In the wrist of a robot arm, a worm wheel swings the gripper up and down through this shaft. From its middle, the wheel's hub reaches 13 mm each way, with a 20 mm bore and a 6 mm keyway. Next to it, from 13 to 25 mm, stand two ball bearings of 20 mm bore. From each bearing a slip-on sleeve, 30.9 mm long, reaches to within 0.1 mm of a torque limiter. Torque limiters, also with 20 mm bores and 6 mm keyways, reach from 56 to 91 mm on each side and are clamped endwise from the shaft's ends. The two slip at 55 N m each, so the wheel can put in 110 N m. Rain and wash water reach the ends. One goes into each of 40 robots a year.

All the neighbours have the same 20 mm bore, so the shaft is plain over its whole length and can be ground in one pass. Stainless 431 needs no plating on the ground seats, and its bar is sold quenched and tempered, so nothing has to be hardened after machining.

Torque leaves equally on both sides, so each half carries 55 N m, or 35 MPa of shear in the full section. The keys are harder pressed. At 10 mm radius, 110 N m is 11 kN on the wheel's key; over 19 mm of straight side and the 2.5 mm by which the key stands out of the shaft, that makes about 232 MPa. Hence a keyway 25 mm long, nearly the whole hub. Stainless 303 would turn more easily, but annealed it can yield at 190 MPa, and the keyway would be overloaded by a fifth when the limiters slip. Hence 431, quenched and tempered to yield at 600 MPa or more; the wheel's aluminium bronze bears about 250. The limiters' two are alike, and all three lie in line for one milling set-up.

The shaft is 179.6 mm long and ends 1.2 mm inside each limiter. A washer under an M8 screw in the end then clamps the limiter and not the shaft. An end only 0.2 mm inside wouldn't do: the screws first close the 0.1 mm at each sleeve, which would leave 0.2 mm in all, and the two bearings together may be 0.24 mm under their nominal width. The washers would then meet the shaft and leave the limiters loose. The 1.2 mm at each end leaves 2.2 mm in all for the tolerances of the bearings and all the other lengths, and the screws, 12 mm long under a 2 mm washer, still bite about 9 mm.

The model, in build123d:

```python
"""Pitch shaft, of stainless 431, quenched and tempered to yield at 600 MPa or more."""

from build123d import *

Z = Vector(0, 0, 1)
SIDES = (-1, 1)
END_GAP = 1.2  # from each end to its limiter's, so that the washers clamp the limiters and not the shaft
PITCH = {3: 0.5, 4: 0.7, 5: 0.8, 6: 1, 8: 1.25, 10: 1.5, 16: 2}
KEY = {5: (5, 3, 2.3), 6: (6, 3.5, 2.8), 8: (7, 4, 3.3)}  # DIN 6885 by width: height, depth in the shaft, depth in the hub
WORM_MODULE = 2
WORM_D = 24
WHEEL_TEETH, PITCH_TEETH = 26, 38  # roll and jaws; wrist pitch
WORM_CENTRES, PITCH_CENTRES = ((WORM_MODULE * count + WORM_D) // 2 for count in (WHEEL_TEETH, PITCH_TEETH))
SHAFT_D = 20
BOX_ROOF = 23
BOX_TOP = WORM_CENTRES + BOX_ROOF
HOOP_T = 5
WRIST_CHEEK_X = BOX_TOP + HOOP_T
LIMITER_ENDS = (-10, 25)
LIMITER_KEY_AT, PITCH_SHAFT_END = WRIST_CHEEK_X + sum(LIMITER_ENDS) / 2 - 2, WRIST_CHEEK_X + LIMITER_ENDS[1] - END_GAP


def outline(*corners):
    """A sketch through corners (x, y) or (x, y, radius)."""
    with BuildSketch() as sketch:
        with BuildLine():
            Polyline(*[corner[:2] for corner in corners], close=True)
        make_face()
        for x, y, radius in (corner for corner in corners if len(corner) == 3):
            fillet(sketch.vertices().sort_by_distance((x, y, 0))[0], radius)
    return sketch.sketch


def slab(sketch, plane, start, end, mode=Mode.ADD):
    """Extrudes a sketch between two heights above a plane."""
    extrude(plane.offset(start) * sketch, amount=end - start, dir=plane.z_dir, mode=mode)


def turned(*corners, mode=Mode.ADD):
    """Revolves corners (diameter, z) or (diameter, z, chamfer) about z."""
    spots, points = [Vector(c[0] / 2, c[1]) for c in corners], []
    for k, (corner, spot) in enumerate(zip(corners, spots)):
        neighbours = (spots[k - 1], spots[(k + 1) % len(spots)])
        points += [spot + (n - spot).normalized() * corner[2] for n in neighbours] if len(corner) == 3 else [spot]
    revolve(Plane.XZ * outline(*[(p.X, p.Y) for p in points]), axis=Axis.Z, mode=mode)


def rod(d, spots, way, length, mode=Mode.ADD):
    add([Solid.make_cylinder(d / 2, length, Plane(origin=spot, z_dir=way)) for spot in spots], mode=mode)


def drill(d, spots, way, depth):
    rod(d, spots, way, depth, Mode.SUBTRACT)


def tap(m, spots, way, depth):
    """Blind tapped holes, drilled three pitches past the thread."""
    drill(round(m - PITCH[m] + 0.01, 1), spots, way, depth + 3 * PITCH[m])
    drill(m, spots, way, depth)


def key_seat(d, width, middle, length):
    """A keyway on the +x side of a shaft along z."""
    with BuildSketch() as slot:
        with Locations((0, middle)):
            SlotOverall(length, width, rotation=90)
    slab(slot.sketch, Plane.YZ, d / 2 - KEY[width][1], d, Mode.SUBTRACT)


def keyed_shaft(d, end):
    """With its wheel's keyway, and tapped at both ends."""
    turned((0, -end), (d, -end, 0.8), (d, end, 0.8), (0, end))
    key_seat(SHAFT_D, 6, 0, 25)
    for s in SIDES:
        tap(8, [(0, 0, s * end)], -s * Z, 12)


with BuildPart() as shaft:
    keyed_shaft(SHAFT_D, PITCH_SHAFT_END)
    for s in SIDES:
        key_seat(SHAFT_D, 6, s * LIMITER_KEY_AT, 25)

result = shaft.part
```
